- One of two legs forming the L-shaped base of a laboratory stand. It lies on the bench. Datum: the L's outer corner, at bench level.
- Second leg: at right angles, 30 mm wide and high, meeting this one on a 45 degree plane. It weighs 2 kg, centred 15 mm inside its outer edge.
- Rod socket: vertical, 100 mm along the leg and 15 mm from its outer side. Its spigot is 15.9 mm across and 19 mm long, under a 20 mm collar that rests 30 mm up.
- End cover: its ribbed plug needs a 16 mm hole, over 14 mm deep, central in the free end.
- Tilted 10 degrees, the stand must stay up. Worst case, measured from the second leg's outer edge: a 1.25 kg rod 15 mm inside and 425 mm up; arm and head, 1.1 kg, 82 mm outside and 830 mm up.
- Wiped with 70% ethanol; 1,500 a year.

This leg is the stand's counterweight, so it is solid 30 x 30 mm bar, 300 mm long on its outer side. With its socket it weighs about 2 kg, centred 157 mm inside the tipping edge. The whole stand's centre of mass then lies about 43 mm inside that edge and 237 mm up, which is 10 degrees. There is no margin, so this has to be tested. Square tube with a 2 mm wall would weigh a quarter as much, and the stand would tip at about 1 degree.

The bar is sawn, mitred at 45 degrees and drilled. Grade 304 welds well, which the corner and the socket need, and it bears ethanol.

The socket's hole is 16 mm and goes right through: the collar sets the socket's height, so the drill needs no exact depth. The hole in the free end is 16 mm deep before the drill's point, 2 mm more than the plug.

The part in CadQuery (millimetres):

```python
"""Back leg."""

import cadquery as cq

LEG_W, LEG_R, LEG_L, SOCKET_FROM_CORNER = 30, 1, 300, 100
PLUG_HOLE = (16, 16)
BUSH_D = 16


def drilled(d, depth):
    """A blind hole along +x from x = 0, with the drill's point."""
    return (
        cq.Workplane("XY")
        .polyline([(0, 0), (0, d / 2), (depth, d / 2), (depth + 0.3 * d, 0)])
        .close()
        .revolve(360, (0, 0, 0), (1, 0, 0))
    )


hand = 1

plug_hole = drilled(*PLUG_HOLE).translate((-LEG_L, -hand * LEG_W / 2, LEG_W / 2))
mitre = (
    cq.Workplane("XY")
    .polyline([(LEG_W, hand * LEG_W), (-2 * LEG_W, -hand * 2 * LEG_W), (LEG_W, -hand * 2 * LEG_W)])
    .close()
    .extrude(2 * LEG_W, both=True)
)
leg = (
    cq.Workplane("YZ")
    .center(-hand * LEG_W / 2, LEG_W / 2)
    .rect(LEG_W, LEG_W)
    .extrude(-LEG_L)
    .edges("|X")
    .fillet(LEG_R)
    .cut(mitre)
    .copyWorkplane(cq.Workplane("XY", origin=(-SOCKET_FROM_CORNER, -hand * LEG_W / 2, LEG_W)))
    .hole(BUSH_D)
    .cut(plug_hole)
)

result = leg
```
